Three phases at 200 V and an earth enter a servo motor through this receptacle. Origin: its centre on the casing's flat top, x across the motor, y along it, z up, mm.

- Plug (fixed): goes round a shroud 13.5 x 12 that ends at z = 6.6; two rows of four blades, 1.6 x 0.5, pitch 2.9, rows 5.5 apart, tips at z = 6.1; four M2 screws at 20 x 13. The plug must fit one way only.
- Four brass forks, each with two blades on a bar from z = 2.2 to 3, and a solder tail below. The fork at x = 4.35, which passes over the edge of the earth screw's head, is the earth; the other three are the phases.
- Casing: a window 11.1 x 12.5, corners R1.6, centred at x = -1.95. Resin is poured in from below after assembly.
- An earth screw with a 6 mm washer at (6.7, 1.1) rises to z = 1.8 under the receptacle.
- A 50 N tug on the cable must not lift it, and no screws may enter the casing.
- 30,000 a year.

Contacts and threads have to sit firmly in an insulator, so PBT with 30 % glass, grade V0, is moulded round the four forks and four M2 inserts.

The base is 24.5 x 17 and 3.2 high, enough for the inserts at 20 x 13. The forks' bars are moulded into a floor from z = 2.2 to 3.5. Below it a recess of 15.8 x 8.4 gives room for the solder tails and leaves 0.4 above the earth screw. In the shroud each row of blades has its own cell, with keyways that differ between the two long sides, so the plug enters one way.

The poured resin replaces screws. Two rails reach 1.5 into the window, and their inner flanks slope to a gap of 10.2 at the top and 8.4 below. Resin sets between them over 0.9 of overhang on each side, about 19 mm² in all, and a 50 N tug loads it with 2.6 MPa. The gap widens toward one side, so that the slide which forms it can withdraw.

The part in build123d (millimetres):

```python
"""Power receptacle."""

from build123d import *

MOULDED_PLAY = 0.3
POWER_BASE = (24.5, 17, 3.2)
POWER_SHROUD = (13.5, 12, 6.6)
POWER_SCREWS = (20, 13)
BLADE_PITCH, BLADE_ROWS, BLADE_W, BLADE_T, BLADE_TOP = 2.9, 5.5, 1.6, 0.5, 6.1
POWER_FLOOR, POWER_RECESS, POWER_RECESS_X, BAR_W, TAIL = (2.2, 3.5), (15.8, 8.4), 1.9, 0.8, (1, 1.9)
WINDOW = (11.1, 12.5)
WINDOW_X = -1.95
WINDOW_R = 1.6
RAIL_H, DOVETAIL = 1.5, (10.2, 8.4, 1)  # two rails in the window, with a dovetail between them that the stator's resin fills
INSERT = (3, 2.5)
PLASTIC_DRAFT, ROOT_R = 1, 0.3
LOW = (Align.CENTER, Align.CENTER, Align.MIN)
CUT = Mode.SUBTRACT
BLADES = [(k - 1.5) * BLADE_PITCH for k in range(4)]


def rounded(w, h, r, plane=Plane.XY, at=((0, 0),)):
    with BuildSketch(plane) as shape:
        with Locations(*at):
            RectangleRounded(w, h, r)
    return shape.sketch


def drafted(outline, z0, z1, angle):
    """A sketch on XY, drawn from z0 up or down to z1, narrowing by the draft angle."""
    way = 1 if z1 > z0 else -1
    with BuildPart() as prism:
        extrude(outline.moved(Pos(0, 0, z0)), abs(z1 - z0), dir=(0, 0, way))
    root = Plane((0, 0, z0), z_dir=(0, 0, way))
    return Part([solid.draft(solid.faces().filter_by(lambda f: abs(f.normal_at().Z) < 0.01), root, angle) for solid in prism.solids()])


def roots(part, z):
    """The edges of what stands on, or is sunk into, the largest flat face at this height."""
    face = part.faces().filter_by(Plane.XY).filter_by_position(Axis.Z, z - 0.01, z + 0.01).sort_by(SortBy.AREA)[-1]
    return max(face.inner_wires(), key=lambda wire: wire.length).edges()


def cored(outline, z0, z1, angle, r):
    """A drafted pocket's room, with the edge of its floor rounded."""
    with BuildPart() as core:
        add(drafted(outline, z0, z1, angle))
        fillet(core.edges().group_by(Axis.Z)[-1 if z1 > z0 else 0], r)
    return core.part


CONTACT_PLACES = [Plane((x - BLADE_T / 2, 0, 0), x_dir=(0, 1, 0), z_dir=(1, 0, 0)).location for x in BLADES]


def power_recess():
    """Room under the receptacle for the solder joints and the earth screw's head"""
    return cored(rounded(*POWER_RECESS, WINDOW_R, at=[(POWER_RECESS_X, 0)]), 0, POWER_FLOOR[0], PLASTIC_DRAFT, ROOT_R)


def dovetail():
    """The room between the rails; it widens toward -x, for draft"""
    root, foot, depth = DOVETAIL
    with BuildPart() as room:
        for x, draft in ((WINDOW_X - WINDOW[0] / 2, 0.15), (WINDOW_X + WINDOW[0] / 2, 0)):
            with BuildSketch(Plane.YZ.offset(x)):
                side = [(root / 2 + draft, 0), (foot / 2 + draft, -depth), (foot / 2 + draft + 0.02, -RAIL_H)]
                Polygon(*side, *((-y, z) for y, z in reversed(side)), align=None)
        loft()
    return room.part


def make_power_contact():
    """A fork of two blades, flat as it is stamped; x runs along the motor and y up. Its bar lies in the floor that is moulded round it, and its solder tail away from the earth screw."""
    with BuildPart() as contact:
        with BuildSketch() as fork:
            with Locations((0, POWER_FLOOR[0])):
                Rectangle(BLADE_ROWS + BLADE_W, BAR_W, align=(Align.CENTER, Align.MIN))
                with GridLocations(BLADE_ROWS, 0, 2, 1):
                    Rectangle(BLADE_W, BLADE_TOP - POWER_FLOOR[0], align=(Align.CENTER, Align.MIN))
            fillet(fork.vertices().group_by(Axis.Y)[-1], 0.6)
            with Locations((-BLADE_ROWS / 2, POWER_FLOOR[0])):
                Rectangle(*TAIL, align=(Align.CENTER, Align.MAX))
        extrude(amount=BLADE_T)
    return contact.part


(w, length, base), (shroud_w, shroud_l, top), floor = POWER_BASE, POWER_SHROUD, POWER_FLOOR[1]
row = shroud_l / 2 - 1.95
with BuildSketch() as cells:
    for y in (-BLADE_ROWS / 2, BLADE_ROWS / 2):
        with Locations((0, y)):
            RectangleRounded(shroud_w - 1.8, row, 0.4)
            with Locations((-BLADE_PITCH, row / 2), (BLADE_PITCH, row / 2)):  # keyways for the plug
                Rectangle(1.2, 0.7)
    with Locations((0, -BLADE_ROWS / 2 - row / 2)):
        Rectangle(1.2, 0.7)
with BuildPart() as receptacle:
    extrude(rounded(w, length, 1.5), base, taper=PLASTIC_DRAFT)
    fillet(receptacle.edges().group_by(Axis.Z)[-1], 0.4)
    extrude(rounded(shroud_w, shroud_l, 0.9, Plane.XY.offset(base)), top - base, taper=PLASTIC_DRAFT)
    fillet(roots(receptacle, base), ROOT_R)
    add(drafted(cells.sketch, top, floor, PLASTIC_DRAFT), mode=CUT)
    add(drafted(rounded(*(size - MOULDED_PLAY for size in WINDOW), WINDOW_R, at=[(WINDOW_X, 0)]), 0, -RAIL_H, PLASTIC_DRAFT))
    add(dovetail(), mode=CUT)
    add(power_recess(), mode=CUT)
    with Locations(*CONTACT_PLACES):
        add(make_power_contact(), mode=CUT)
    with GridLocations(*POWER_SCREWS, 2, 2):
        Cylinder(INSERT[0] / 2, INSERT[1], align=LOW, mode=CUT)
        Cylinder(2.3 / 2, base, align=LOW, mode=CUT)

result = receptacle.part
```
